A lifting column in a clinic machine wears a cover made of two halves, which butt along an upright seam front and back. This part holds the seam closed from inside, about a third of the way up.

- Each half has a 3 mm wall, flat on the inside for 46 mm from the seam.
- Each half has one countersunk clearance hole for an M3 screw, 16 mm from the seam, both at the same height. The screws go in from outside and are 6 mm long overall.
- The column stands 17 mm behind the wall's inner face and moves relative to the cover. Nothing may touch it.
- The only loads are knocks from hands and trolleys. The cover is opened now and then for service.
- Dry indoor air, wiped surfaces nearby.
- Ten a year.

The screws arrive from outside and there's no room to hold a nut behind the wall, so the part itself has to carry the threads. I make it a flat strip of 304, laser-cut and then tapped M3 in two places, 32 mm apart. Steel threads stand repeated opening, and stainless needs no coating.

Thickness follows from the screw: 6 mm less the 3 mm wall leaves 3 mm, so a 3 mm strip uses every turn and the tip ends flush with its back. That leaves 14 mm to the column.

The strip is 48 mm long, which puts each hole's centre 8 mm from the end and stays well inside the flat of the wall. At 20 mm high it bears on enough of both halves to keep them in line. The corners are rounded by 3 mm. It's symmetrical, so it can't be fitted the wrong way round.

Only its two screws hold the strip, and with both out it drops down beside the column. So open the cover by the screws of one half only: the strip stays on the other half, ready for closing.

CAD program (CadQuery, mm):

```python
"""Shroud splice, the strip behind the cover's seam. It's drawn lying flat: x runs across the seam, y along the strip's height, and the face at z = 0 bears on the wall."""

import cadquery as cq

SIDES = (-1, 1)
SPLICE_Y = 16
SPLICE_T = 3


def make_shroud_splice():
    return (
        cq.Workplane("XY")
        .rect(2 * SPLICE_Y + 16, 20)
        .extrude(SPLICE_T)
        .edges("|Z")
        .fillet(3)
        .faces(">Z")
        .workplane(origin=(0, 0, SPLICE_T))
        .pushPoints([(s * SPLICE_Y, 0) for s in SIDES])
        .hole(3)
    )


result = make_shroud_splice()
```
